A robot's base has a small pocket for the battery board that keeps its position memory. We need the cover, and the board should come out with it when the battery is changed.

From the centre of the opening:
- Opening: 76 × 50 mm, in a machined upright face
- Threads in that face: four M5 at ±45, ±24
- Flat area available: 106 × 78 mm
- Gasket: 1 mm rubber, squeezed to 0.8
- Board: 70 × 44 mm, four 3.2 mm holes at ±31, ±18, to stand 10 mm behind the cover

The outside is splashed and gets weld spatter; the pocket must stay dry to IP54. 400 robots a year, one each.

A flat plate is enough, cut by laser from 3 mm mild steel, tumbled and powder-coated. At 104 × 72 mm it overlaps the opening by 14 mm at the ends and 11 mm above and below, a continuous land for the gasket. It stays inside the machined area.

Four 5.5 mm holes match the M5 threads. They lie outside the opening, so the screws squeeze the gasket close to its corners.

The board hangs on the inside and leaves with the hatch. Ordinary screws through the plate would each be a leak, so I use four M3 studs clinched flush into 3 mm holes, which they fill. The studs carry 10 mm standoffs for the board. Those holes are drilled after cutting, because a clinched stud needs a truer hole than the laser's edge.

The part in build123d (millimetres):

```python
"""Battery hatch."""

import math
from collections import namedtuple
from build123d import *

STOCK = 3  # on cast faces that are machined
LEAD = 0.8  # lead-in of seats
DRILL_POINT, JIG_POINT = 140, 118
Metric = namedtuple("Metric", "pitch head key clear counterbore")
M = {3: Metric(0.5, 5.5, 2.5, 3.4, 6.5), 4: Metric(0.7, 7, 3, 4.5, 8), 5: Metric(0.8, 8.5, 4, 5.5, 10), 6: Metric(1, 10, 5, 6.6, 11), 8: Metric(1.25, 13, 6, 9, 15),
     10: Metric(1.5, 16, 8, 11, 18), 12: Metric(1.75, 18, 10, 13.5, 20), 16: Metric(2, 24, 14, 17.5, 26), 20: Metric(2.5, 30, 17, 22, 33)}
Approach = namedtuple("Approach", "name plane cuts")
Facing = namedtuple("Facing", "name d z cored at", defaults=(0, (0, 0)))  # a round face that stands free
Flat = namedtuple("Flat", "name corners z top tool", defaults=(20,))  # a face inside an outline; the tool leaves its radius in the corners
Seat = namedtuple("Seat", "name d floor top cored at lead fit", defaults=(0, (0, 0), 0, False))
Spigot = namedtuple("Spigot", "name d floor top outside")  # a round boss, cut from outside
Undercut = namedtuple("Undercut", "name d z way_in outside at", defaults=(False, (0, 0)))  # the back of a flange
Holes = namedtuple("Holes", "name points top d depth kind counterbore fine", defaults=("drill", None, None))  # kind: drill, through, ream, jig ream, tap, tap through; fine: a pitch
UNDERCUT_WIDTH = 8


def rectangle(x0, y0, x1, y1):
    return [(x0, y0), (x1, y0), (x1, y1), (x0, y1)]


def looking(way, origin=(0, 0, 0)):
    """The plane of a side: its z points along way, its x along X (along Y for the X sides)."""
    z = {"X": Vector(1, 0, 0), "Y": Vector(0, 1, 0), "Z": Vector(0, 0, 1)}[way[1]] * (1 if way[0] == "+" else -1)
    return Plane(origin, (0, 1, 0) if way[1] == "X" else (1, 0, 0), z)


HATCH_PLATE = (104, 72)
HATCH_SCREWS = [(x, y) for x in (-45, 45) for y in (-24, 24)]
BOARD_HOLES = [(x, y) for x in (-31, 31) for y in (-18, 18)]
BOARD_STUD = (3, 8)  # clinched in the hatch, which so has no open hole
BRACKET_T = 3


def revolved(points, plane=Plane.XY):
    """A solid of (radius, z) corners about the plane's z."""
    with BuildPart() as solid:
        with BuildSketch(Plane(plane.origin, plane.x_dir, -plane.y_dir)):
            with BuildLine():
                for start, end in zip(points, [*points[1:], points[0]]):
                    RadiusArc(start[:2], end[:2], -end[2]) if len(end) > 2 else Line(start[:2], end)
            make_face()
        revolve(axis=Axis(plane.origin, plane.z_dir))
    return solid.part


def rod(d, z0, z1, plane=Plane.XY, at=(0, 0)):
    return Solid.make_cylinder(d / 2, abs(z1 - z0), Plane(plane.from_local_coords((*at, min(z0, z1))), plane.x_dir, plane.z_dir))


def rounded_outline(corners, radius):
    with BuildSketch() as flat:
        with BuildLine():
            Polyline(*corners, close=True)
        make_face()
        if radius:
            fillet(flat.vertices(), radius)
    return flat.sketch.face()


def slab(corners, radius, z0, z1, plane=Plane.XY):
    return Solid.extrude(plane.offset(z0) * rounded_outline(corners, radius), plane.z_dir * (z1 - z0))


def hole_solid(holes):
    """One hole below z = 0: threads plain at their major diameter, blind holes with the drill's point."""
    r, depth, slope = holes.d / 2, holes.depth, math.tan(math.radians(90 - DRILL_POINT / 2))
    mouth = [(0, 0), (r, 0)]
    if holes.counterbore:
        wide, deep = holes.counterbore
        mouth = [(0, 0), (wide / 2, 0), (wide / 2, -deep), (r, -deep)]
    if holes.kind == "tap":
        core, end = tap_drill(holes.d, holes.fine) / 2, depth + 2 * (holes.fine or M[holes.d].pitch)
        return revolved([*mouth, (r, -depth), (core, -depth), (core, -end), (0, -end - core * slope)])
    if holes.kind == "ream":
        core, end = r - 0.1, depth + 1
        return revolved([*mouth, (r, -depth), (core, -depth), (core, -end), (0, -end - core * slope)])
    if holes.kind == "jig ream":
        return revolved([*mouth, (r, -depth), (r - 0.1, -depth), (0, -depth - (r - 0.1) / math.tan(math.radians(JIG_POINT / 2)))])
    return revolved([*mouth, (r, -depth), (0, -depth - (r * slope if holes.kind == "drill" else 0))])


def tap_drill(d, fine=None):
    return d - fine if fine else {8: 6.8, 12: 10.2}.get(d, d - M[d].pitch)


def cutters(side):
    """What the machine takes off from one side."""
    solids = []
    for cut in side.cuts:
        if isinstance(cut, Facing):
            solids.append(rod(cut.d + 2, cut.z, cut.z + STOCK + 1, side.plane, cut.at))
        elif isinstance(cut, Flat):
            solids.append(slab(cut.corners, cut.tool / 2, cut.z, cut.top, side.plane))
        elif isinstance(cut, Seat):
            r, plane = cut.d / 2, side.plane.shift_origin(side.plane.from_local_coords(cut.at))
            mouth = [(r, cut.top - cut.lead), (r + cut.lead, cut.top)] if cut.lead else [(r, cut.top)]
            solids.append(revolved([(0, cut.floor), (r, cut.floor), *mouth, (0, cut.top)], plane))
        elif isinstance(cut, Spigot):
            r, far = cut.d / 2, cut.outside / 2 + 2
            solids.append(revolved([(r, cut.floor), (far, cut.floor), (far, cut.top), (r - LEAD, cut.top), (r, cut.top - LEAD)], side.plane))
        elif isinstance(cut, Undercut):
            span = (cut.z - UNDERCUT_WIDTH, cut.z)
            inner, outer = (cut.d / 2, cut.way_in / 2 + 2) if cut.outside else (0, cut.d / 2)
            solids.append(revolved([(inner, span[0]), (outer, span[0]), (outer, span[1]), (inner, span[1])], side.plane.shift_origin(side.plane.from_local_coords(cut.at))))
        else:
            hole = hole_solid(cut)
            solids.append([side.plane.location * Pos(*p, cut.top) * hole for p in cut.points])
    return solids


def machined(blank, sides):
    with BuildPart() as piece:
        add(blank)
        for side in sides:
            for cutter in cutters(side):
                add(cutter, mode=Mode.SUBTRACT, clean=False)
    return piece.part


def centred(size, at=(0, 0), more=0.0):
    return rectangle(at[0] - size[0] / 2 - more, at[1] - size[1] / 2 - more, at[0] + size[0] / 2 + more, at[1] + size[1] / 2 + more)


def pierced(face, holes=(), windows=()):
    """A flat blank with round holes (x, y, d) and windows (corners, radius)."""
    with BuildSketch() as flat:
        add(face)
        for x, y, d in holes:
            with Locations((x, y)):
                Circle(d / 2, mode=Mode.SUBTRACT)
        for corners, radius in windows:
            add(rounded_outline(corners, radius), mode=Mode.SUBTRACT)
    return flat.sketch.face()


def sized(points, d):
    return [(x, y, d) for x, y in points]


def battery_hatch_blank():
    return pierced(rounded_outline(centred(HATCH_PLATE), 5), sized(HATCH_SCREWS, M[5].clear))


BATTERY_HATCH_JIG = [Approach("face", looking("+Z"), [Holes("Clinch studs", BOARD_HOLES, BRACKET_T, BOARD_STUD[0], BRACKET_T, "through")])]
face = battery_hatch_blank()
thickness = BRACKET_T
sides = BATTERY_HATCH_JIG

with BuildPart() as piece:
    extrude(face, amount=thickness, dir=(0, 0, 1))

result = machined(piece.part, sides)
```
